The driver of a test car shifts by hand with this grip, which sits on a hollow base above a robot's linkage. It comes off to reach four screws beside the base.

Heights are from the joint with the base; x is rearward from the axis.
- Base outline at the joint: half round of 18.5 mm radius in front, straight sides running back to x 27.
- Base spigot: 28 mm across, 17 mm high, with a flat at x 11.5. An M3 insert, 4 mm long, sits in the flat at height 5.5 and faces rearward.
- The screws below lie 24 mm from the axis, so the head may cover them once fitted.
- Hand force: 200 N in any level direction.
- It should fill a palm, have no sharp edges, and run smoothly into the base.
- 30 needed a year.

The palm sets the shape: a dome 51 mm across and 22 mm high, with an 11.5 mm crown radius and a flat back at x 14.5. Below its brim it curves in to the base's 18.5 mm radius. Behind, it carries on the base's straight sides to x 27. Such a shape, with a deep socket, suits PA12 sintered from powder, which needs no mould.

The socket has 0.2 mm of play a side round the spigot's curve, a push fit for sintered nylon, and none at the flat. It is 17.5 mm deep, so the head sits on the joint and not on the spigot's end, and 4.5 mm of nylon remains above. The socket's flat keeps the head from turning.

The hand force goes through the spigot, except for a rearward pull. One countersunk M3 screw from behind keeps the head from lifting off: 15.5 mm of its 20 mm lies in the head, and the rest reaches the insert. It also draws the head against the spigot's flat, which leaves the play in front, so it takes a rearward pull first. With the hand 11 mm above the joint, the head tips about the foot of the flat and pulls on the insert with up to 200 x 11 / 5.5 = 400 N. Over the 50 mm2 of nylon round the insert that is 8 N/mm2, against some 25 that PA12 bears in shear. If the insert ever gives by 0.2 mm, the front of the spigot takes the pull.

CAD program (FreeCAD, mm):

```python
"""Knob head. A dome with a flat back, which blends into a neck that carries on the base's outline. Z is up, and the joint with the base is at Z 21."""

import math
import FreeCAD as App
import Part
from FreeCAD import Vector


def polar(radius, angle, about=(0, 0)):
    return about[0] + radius * math.cos(math.radians(angle)), about[1] + radius * math.sin(math.radians(angle))


CLEAR = {2.5: 2.9, 3: 3.4, 4: 4.5, 5: 5.5, 6: 6.6, 8: 9.0, 10: 11.0}
SUNK_HEAD = 2.24  # ISO 10642 head, in thread diameters
LEAD_IN = 0.5
PRINT_PLAY = 0.2
KNOB_TOP, KNOB_R, KNOB_CROWN_R, KNOB_BRIM, KNOB_BRIM_R, NECK_R = 43, 25.5, 11.5, 31, 6, 18.5
KNOB_SEAM = 21  # where the neck blends into the head
KNOB_BACK, KNOB_EDGE_R = 14.5, 2.5
HOOD_X = 27
HOOD_TOP = 33
HOOD_R = 8
CORE_D = 28
CORE_TOP = 38
CORE_FLAT = 11.5
CORE_SCREW_Z = 26.5
UPPER_TOP = -14.5


def countersunk(shape, point, direction, size, depth):
    bore, d = CLEAR[size], SUNK_HEAD * size
    hole = Part.makeCylinder(bore / 2, depth, point, direction)
    sink = Part.makeCone(d / 2, bore / 2, (d - bore) / 2, point, direction)
    return shape.cut(hole).cut(sink)


def u_outline(radius, length, z):
    """A half circle in front, with straight sides that run rearward."""
    arc = Part.Arc(Vector(0, radius, z), Vector(-radius, 0, z), Vector(0, -radius, z)).toShape()
    sides = Part.makePolygon([
        Vector(0, -radius, z),
        Vector(length, -radius, z),
        Vector(length, radius, z),
        Vector(0, radius, z),
    ])
    return Part.Face(Part.Wire([arc] + sides.Edges))


def knob_core(height, play=0):
    """The spigot under the head, with the flat that clocks it."""
    core = Part.makeCylinder(CORE_D / 2 + play, height, Vector(0, 0, KNOB_SEAM))
    return core.cut(Part.makeBox(CORE_D, 2 * CORE_D, height + 2, Vector(CORE_FLAT, -CORE_D, KNOB_SEAM - 1)))


def fillet_back(shape, radius):
    """Rounds the rearmost face, except along its bottom edge."""
    back = max(shape.Faces, key=lambda f: f.CenterOfMass.x)
    edges = sorted(back.Edges, key=lambda e: e.CenterOfMass.z)[1:]
    return shape.makeFillet(radius, edges)


def knob_neck():
    neck = u_outline(NECK_R, HOOD_X, UPPER_TOP).extrude(Vector(0, 0, HOOD_TOP - UPPER_TOP))
    rim = [e for e in neck.Edges if e.CenterOfMass.z > HOOD_TOP - 0.01 and e.CenterOfMass.x < HOOD_X - 0.01]
    neck = neck.makeFillet(HOOD_R, rim)
    return fillet_back(neck, KNOB_EDGE_R)


def section_arc(radius, about, start, end):
    points = [polar(radius, angle, about) for angle in (start, (start + end) / 2, end)]
    return Part.Arc(*[Vector(x, 0, z) for x, z in points]).toShape()


overhang, rise = KNOB_R - NECK_R, KNOB_BRIM - KNOB_SEAM
bend = 2 * math.degrees(math.atan2(overhang, rise))  # where brim and blend meet
blend_r = rise / math.sin(math.radians(bend)) - KNOB_BRIM_R
crown_z = KNOB_TOP - KNOB_CROWN_R

section = Part.Wire([
    section_arc(blend_r, (NECK_R + blend_r, KNOB_SEAM), 180, 180 - bend),
    section_arc(KNOB_BRIM_R, (KNOB_R - KNOB_BRIM_R, KNOB_BRIM), -bend, 0),
    Part.LineSegment(Vector(KNOB_R, 0, KNOB_BRIM), Vector(KNOB_R, 0, crown_z)).toShape(),
    section_arc(KNOB_CROWN_R, (KNOB_R - KNOB_CROWN_R, crown_z), 0, 90),
] + Part.makePolygon([
    Vector(KNOB_R - KNOB_CROWN_R, 0, KNOB_TOP),
    Vector(0, 0, KNOB_TOP),
    Vector(0, 0, KNOB_SEAM),
    Vector(NECK_R, 0, KNOB_SEAM),
]).Edges)
head = Part.Face(section).revolve(Vector(0, 0, 0), Vector(0, 0, 1), 360)
head = head.cut(Part.makeBox(40, 80, 80, Vector(KNOB_BACK, -40, -10)))
head = fillet_back(head, KNOB_EDGE_R)
head = head.fuse(knob_neck()).removeSplitter()
head = head.cut(Part.makeBox(100, 100, 50, Vector(-50, -50, KNOB_SEAM - 50)))
head = head.cut(knob_core(CORE_TOP - KNOB_SEAM + LEAD_IN, PRINT_PLAY))
head = countersunk(head, Vector(HOOD_X, 0, CORE_SCREW_Z), Vector(-1, 0, 0), 3, HOOD_X - CORE_FLAT)

result = head.removeSplitter()
Part.show(result)
```
